The hollow side plates of an underwater drone have unused room high up, where lift helps to keep the hull upright. Fill it with something that floats: at least 20 g of lift for each piece, at 1.2 MPa of water pressure. Two to a drone, 6,000 a year; one shape should serve both sides.

Datum: middle of the drone on its level joint plane; y forward, z up, mm.

- Room: from z 0 upward, 4.4 deep at z 0 and 3.4 at the top. Its top edge runs straight from z 40.7 at y 110 to z 31 at y -164. The ends are round: R41 about y 119 and R31 about y -164, both at z 0.
- Air slot in the outer wall: y 112 to 126, above z 34.5. Leave it open.
- Spring hooks come through the wall and cross the room at y -138, -73, -8, 57 and 122. Each is 48 long, from z 15.6 to 18.6, and bends 0.5 downward.
- It is glued to the outer wall.

A shallow room of nearly even depth calls for sheet, not a moulded block. Rigid closed-cell foam, 3 mm thick, fits the 3.4 mm at the top. A steel-rule die cuts outline and openings in one stroke, and the flat piece turns over for the other side.

The strip runs from y -193 to 158. Corners of 29 and 30 mm follow the room's round ends. Ahead of y 110 it steps down to z 32.5, which leaves the air slot free.

Five windows of 50 x 5.4 mm pass the hooks, with 1 mm at each end and more than the 0.5 mm they need to bend.

About 10,400 mm² x 3 mm is 31 cm³. At 240 kg/m³ that lifts 31 x (1 - 0.24) = 24 g. The foam must be a grade rated beyond 1.2 MPa, since a softer one would shrink and lose that lift.

The model, in build123d:

```python
"""Plate float. A strip on the outer wall of a side plate's upper half.
The model lies flat: its x is the drone's y (forward), its y the drone's z (up), and its z runs through the sheet."""

import math
from build123d import *

WALL = 2
PLATE_BOW, PLATE_BOW_R, PLATE_AFT, PLATE_AFT_R = 119, 43, -164, 33
PANEL_RIM = 5.5
HOOK_YS, HOOK_Z = [-138 + 65 * k for k in range(5)], 18
HOOK_L = 48
HOOK_T = 2.4
HOOK_ROOM = (HOOK_L + 2, HOOK_T + 3, 1)  # the floats leave the arms so much room to bend in
BLEED_L = 14
PLATE_FLOAT_T = 3
PLATE_FLOAT_ENDS = (158, -193)
CUT = Mode.SUBTRACT


def outline(points, radius=0):
    with BuildSketch() as sketch:
        area = sum(a[0] * b[1] - b[0] * a[1] for a, b in zip(points, [*points[1:], points[0]]))
        Polygon(*(points if area > 0 else points[::-1]), align=None)
        if radius:
            fillet(sketch.vertices(), radius)
    return sketch.sketch


def plate_half(y, inset):
    """Half the height of a side plate between its round ends, so far inside its rim."""
    lean = (PLATE_BOW_R - PLATE_AFT_R) / (PLATE_BOW - PLATE_AFT)
    return (PLATE_AFT_R - inset + (y - PLATE_AFT) * lean) / math.sqrt(1 - lean**2)


def plate_float_corners():
    """(y, z, radius) of each corner; it stays low under the bleed slot."""
    fore, aft = PLATE_FLOAT_ENDS
    step, low = PLATE_BOW - BLEED_L / 2 - 2, PLATE_BOW_R - PANEL_RIM - 5
    top = lambda y: plate_half(y, WALL + 0.4)
    return [(aft, 0, 0.5), (fore, 0, 0.5), (fore, low, 30), (step, low, 1), (step, top(step), 0.5), (aft, top(aft), PLATE_AFT - aft)]


def hook_windows():
    """The middles of the plate float's windows."""
    return [(y, HOOK_Z - HOOK_T / 2) for y in HOOK_YS]


corners = plate_float_corners()
with BuildPart() as foam:
    with BuildSketch() as strip:
        add(outline([corner[:2] for corner in corners]))
        for y, z, radius in corners:
            fillet(strip.vertices().sort_by_distance((y, z, 0))[0], radius)
        with Locations(*hook_windows()):
            RectangleRounded(*HOOK_ROOM, mode=CUT)
    extrude(amount=PLATE_FLOAT_T)

result = foam.part
```
